Design the seat that joins a swivel caster to its rocker on a self-driving robot base. The datum is the swivel axis, at the caster's top face.

The caster's plate is 70 x 70 mm and 9 mm thick, with four M6 threads right through it on a 54 mm square. Above it comes the rocker: a steel plate 10 mm thick, standing on edge. It passes over the swivel axis, and its straight lower edge runs the full length of your part. The caster must come off for replacement without touching the rocker.

Worst case, at a floor sill: 400 N upward, 22 mm off the swivel axis, with 300 N sideways at the wheel's axle, 64 mm below the datum. Both can act across the rocker's plane. Wet workshop floors. 600 a year.

A flat plate is enough: 70 x 70 x 8 mm in S235, laser cut with 5 mm corner radii, so that it matches the caster's plate. It is welded along the rocker's edge and coated with it. Four 6.6 mm holes on the 54 mm square take M6 screws from above, so the caster unscrews downward.

The load across the rocker bends the pad as a cantilever. The moment is 300 × 64 + 400 × 22 = 28,000 N mm. Over 54 mm that is 519 N on one pair of screws, plus half the vertical load: 719 N. These sit 22 mm out from the rocker's face, so 719 × 22 over 70 × 8²/6 = 747 mm³ gives 21 N/mm².

Strength would allow a thinner plate. At 8 mm, though, a stock M6 x 16 screw enters the caster by 8 mm of its 9 mm thread; through 6 mm its end would stand 1 mm out below the caster's plate. The heads stay 17 mm clear of the rocker, which leaves room for weld and key.

CAD program (CadQuery, mm):

```python
"""Caster pad. The origin is on the floor, on the swivel axis; the caster's top face is at z = 104."""

import cadquery as cq

CLEAR = {3: 3.4, 4: 4.5, 5: 5.5, 6: 6.6, 8: 9}
CASTER_H = 104
CASTER_BOLTS = 54
CASTER_PLATE = 70
PAD_T = 8

pad = (
    cq.Workplane("XY", origin=(0, 0, CASTER_H))
    .rect(CASTER_PLATE, CASTER_PLATE)
    .extrude(PAD_T)
    .edges("|Z")
    .fillet(5)
    .faces(">Z")
    .workplane(centerOption="CenterOfBoundBox")
    .rarray(CASTER_BOLTS, CASTER_BOLTS, 2, 2)
    .hole(CLEAR[6])
)

result = pad
```
